- This wheel passes a hairspring's light torque into the fast end of a dial indicator's gear train, to hold the same tooth flanks in touch.
- Meshes with a steel pinion: 8 leaves, module 0.3, 20 degrees, profile shift +0.5, at 7.2 mm centre distance. It turns once for five turns of the pinion.
- Sits on an arbor 1.22 mm across, against a 1.9 mm collar; that shoulder is the datum. The pinion's leaves span 0.2 mm below to 0.8 mm above it.
- A fixed plate lies 0.4 mm below the datum. A 2.0 mm collet, 1.4 long, sits on the wheel, and its hairspring runs 1.3 mm above the datum.
- Other parts leave a radius of 6.5 mm.
- Torque up to 0.02 N mm. The train stops suddenly at its end stops, so inertia is unwelcome.
- 10,000 a year.

Five to one on eight leaves gives 40 teeth. The pinion's +0.5 shift is answered with -0.5 here, so the 7.2 mm centre distance holds and the wheel is 12.3 mm across, inside the room.

The torque asks almost nothing of the teeth, so thickness follows from handling and mesh: 0.6 mm, well within the leaves' height and clear below the hairspring.

Five round windows, 2.5 mm across on a 3.2 mm radius, take out about 24% of the area and 15% of the inertia. They leave a 1.0 mm rim under the tooth roots and 1.26 mm arms between them.

It is brass C260, which hobs cleanly and runs well on steel. The blank is stamped, the 1.2 mm bore finished for a 0.02 mm press, and the teeth are hobbed true to that bore. Any runout would show as uneven spring load.

The model, in CadQuery:

```python
"""Take-up wheel."""

import math
import cadquery as cq


def toward(radius, angle):
    return radius * math.cos(math.radians(angle)), radius * math.sin(math.radians(angle))


MODULE, PRESSURE_ANGLE, SHIFT, BACKLASH = 0.3, 20, 0.5, 0.015
TAKE_UP_TEETH = 40


def wheel_d(teeth):
    return MODULE * (teeth + 2 - 2 * SHIFT)


WHEEL_T = 0.6
WHEEL_BORE = 1.2
TAKE_UP_WINDOWS = (5, 3.2, 2.5)  # count, radius, diameter


def tooth_gaps(teeth, shift):
    """The involute gaps that the hob leaves, with a tooth on +x."""
    alpha = math.radians(PRESSURE_ANGLE)
    pitch = MODULE * teeth / 2
    base, root, tip = pitch * math.cos(alpha), pitch + MODULE * (shift - 1.25), pitch + MODULE * (shift + 1)

    def flank(radius, side):
        lean = math.acos(min(1, base / radius))
        half_tooth = (math.pi / 2 + 2 * shift * math.tan(alpha) - BACKLASH / MODULE) / teeth + math.tan(alpha) - alpha - math.tan(lean) + lean
        return toward(radius, side * (180 / teeth - math.degrees(half_tooth)))

    lower, upper = (
        [flank(base + (tip - base) * part, side) for part in (0, 0.1, 0.3, 0.6, 1)]
        for side in (-1, 1)
    )
    gap = (
        cq.Workplane("XY")
        .moveTo(*flank(root, -1))
        .lineTo(*lower[0])
        .threePointArc(lower[1], lower[2])
        .threePointArc(lower[3], lower[4])
        .lineTo(tip + MODULE, 0)
        .lineTo(*upper[4])
        .threePointArc(upper[3], upper[2])
        .threePointArc(upper[1], upper[0])
        .lineTo(*flank(root, 1))
        .close()
        .extrude(WHEEL_T)
        .val()
    )
    return (
        cq.Workplane("XY")
        .polarArray(0, 180 / teeth, 360, teeth)
        .eachpoint(lambda loc: gap.moved(loc))
    )


teeth = TAKE_UP_TEETH
count, radius, d = TAKE_UP_WINDOWS

gear = (
    cq.Workplane("XY")
    .circle(wheel_d(teeth) / 2)
    .circle(WHEEL_BORE / 2)
    .polarArray(radius, 0, 360, count)
    .circle(d / 2)
    .extrude(WHEEL_T)
    .cut(tooth_gaps(teeth, -SHIFT))
)

result = gear
```
